We need the top lid of a robot vacuum, 50,000 a year. The user lifts it off by hand to reach the dust bin, and it is the face that everyone sees. Origin: the body's middle, on top of the deck; y points to the rear.

- The rear wall below has a radius of 161.6 mm, and the lid should end flush with it.
- Round the front, a bumper lip of 149 mm inner radius moves 3 mm back. At the lid's height its ends run from (±160, -10.1) to (±144, -23.1).
- A key pad, 64 x 18 mm with round ends, stands 4 mm above the deck at y -77. The lid should be level with it.
- Magnets, 6 mm across, lie flush in the deck at (±110, -45) and (0, 147). Together they should hold 15 N.
- Finger recesses, 26 mm wide, lie in the deck's edge 115 degrees either side of the nose.
- The bin's handle stands 0.4 mm proud between y 21 and 55.

The lid has to look clean, sit level with the keys and come off with two fingers. I mould it in ABS from a polished cavity. It is 4 mm high, with a 2.5 mm skin and a 2.5 mm skirt that stands on the deck. The hollow clears the bin's handle.

The front edge has a radius of 145.8 mm, so the bumper lip can move back its 3 mm and still miss it. Three magnets sit in bosses over those in the deck. Three ribs, 1.5 mm deep, reach down to the deck and carry a hand that leans on the lid. Over the bin they stand 122 mm apart, and there a hand's 50 N bends the skin 1.1 mm, until it rests on the bin's handle. The skirt is notched over the finger recesses, so a finger reaches under the skin. The opening for the keys has 0.2 mm of play all round, and the upper edge is rounded by 1.5 mm.

The model, in build123d:

```python
"""Lid. Here z counts from the floor: the top of the deck, the brief's origin, is at z = 82."""

import math
from functools import cache
from build123d import *

DRAFT = 0.6
PLAY = 0.2  # between mouldings
SIDES = (1, -1)  # left, right
MAGNET_D, MAGNET_H = 6, 2
HEIGHT = 86
TOP_R = 161.6
THICK_WALL = 2.5  # the lid's skin and skirt
DECK_TOP = 82
SKIRT_Y = -5.5  # the rear wall begins here
LID_FRONT_R, LID_SHOULDER_Y = 145.8, -17
LID_MAGNETS = [(110, -45), (-110, -45), (0, 147)]
LID_GRIP_ANGLE = 115
GRIP_W = 26
KEY_Y = -77
KEY_PAD = (64, 18)


def outline(points, r=1.5, grow=0):
    turn = sum(a[0] * b[1] - a[1] * b[0] for a, b in zip(points, points[1:] + points[:1]))
    with BuildSketch() as sketch:
        Polygon(*(points if turn > 0 else points[::-1]), align=None)
        if r:
            fillet(sketch.vertices(), r)
        if grow:
            offset(amount=grow)
    return sketch.face()


def rect(x0, x1, y0, y1, r=1.5, grow=0):
    x0, x1, y0, y1 = min(x0, x1) - grow, max(x0, x1) + grow, min(y0, y1) - grow, max(y0, y1) + grow
    return outline([(x0, y0), (x1, y0), (x1, y1), (x0, y1)], r + grow if r else 0)


def panel(x, y, w, h, r=1.5, grow=0):
    return rect(x - w / 2, x + w / 2, y - h / 2, y + h / 2, r, grow)


def drafted(face, z0, z1, draft=DRAFT, on=Plane.XY):
    """The outline as it is at z0, narrowing toward z1."""
    way = (0, 0, abs(z1 - z0))
    solid = Solid.extrude_taper(face, way, draft) if draft else Solid.extrude(face, way)
    return (solid if z1 > z0 else solid.mirror(Plane.XY)).moved(on.location * Pos(0, 0, z0))


def pad(face, z0, z1, draft=DRAFT, on=Plane.XY, mode=Mode.ADD):
    add(drafted(face, z0, z1, draft, on), mode=mode)


def pocket(face, z0, z1, draft=DRAFT, on=Plane.XY):
    pad(face, z0, z1, draft, on, Mode.SUBTRACT)


def pins(spots, r, z0, z1, draft=DRAFT, on=Plane.XY):
    """Round features of radius r at z0, narrowing toward z1."""
    high = abs(z1 - z0)
    planes = [Plane((x, y, z0), z_dir=(0, 0, z1 - z0)) for x, y in spots]
    narrow = r - high * math.tan(math.radians(draft))
    return [(Solid.make_cone(r, narrow, high, p) if draft else Solid.make_cylinder(r, high, p)).moved(on.location) for p in planes]


def boss(spots, r, z0, z1, draft=DRAFT, on=Plane.XY):
    add(pins(spots, r, z0, z1, draft, on))


def bore(spots, d, z0, z1, draft=0, on=Plane.XY):
    add(pins(spots, d / 2, z0, z1, draft, on), mode=Mode.SUBTRACT)


def mirrored(points):
    return [(s * x, y) for s in SIDES for x, y in points]


def lid_grips(r, grow=0):
    return [panel(0, -TOP_R - 2, GRIP_W, 21, r, grow).rotate(Axis.Z, s * LID_GRIP_ANGLE) for s in SIDES]


def lid_plan(grow=0):
    with BuildSketch() as plan:
        Circle(TOP_R + grow)
        shoulder = [(170, SKIRT_Y + 6), (LID_FRONT_R - 6, LID_SHOULDER_Y - 4)]
        add(outline([(x, y - grow * 1.2) for x, y in [(170, 170), *shoulder, *mirrored(shoulder)[:1:-1], (-170, 170)]], 0), mode=Mode.INTERSECT)
        Circle(LID_FRONT_R + grow)
        fillet(plan.vertices().filter_by(lambda v: abs(v.X) > 100 and v.Y < -1), 3)
    return plan.face()


def finger_notches():  # their ends lean, for the mould's halves shut on them
    return [drafted(grip, DECK_TOP, HEIGHT - THICK_WALL, 10) for grip in lid_grips(0)]


@cache
def make_lid():
    with BuildPart() as lid:
        pad(lid_plan(), DECK_TOP, HEIGHT, 1.5)
        fillet(lid.edges().group_by(Axis.Z)[-1], 1.5)
        pocket(lid_plan(-THICK_WALL), DECK_TOP, HEIGHT - THICK_WALL, 0)
        boss(LID_MAGNETS, MAGNET_D / 2 + 1.2, HEIGHT - THICK_WALL, DECK_TOP, 0)
        bore(LID_MAGNETS, MAGNET_D + 0.1, DECK_TOP, DECK_TOP + MAGNET_H)
        add([drafted(panel(0, y, 2 * x, 1.3, 0), HEIGHT - THICK_WALL, DECK_TOP, 0) for x, y in ((95, -102), (135, -30), (125, 92))])  # ribs
        add(finger_notches(), mode=Mode.SUBTRACT)
        pocket(panel(0, KEY_Y, *KEY_PAD, 8.9, PLAY), HEIGHT - THICK_WALL, HEIGHT, 0)
    return lid.part


result = make_lid()
```
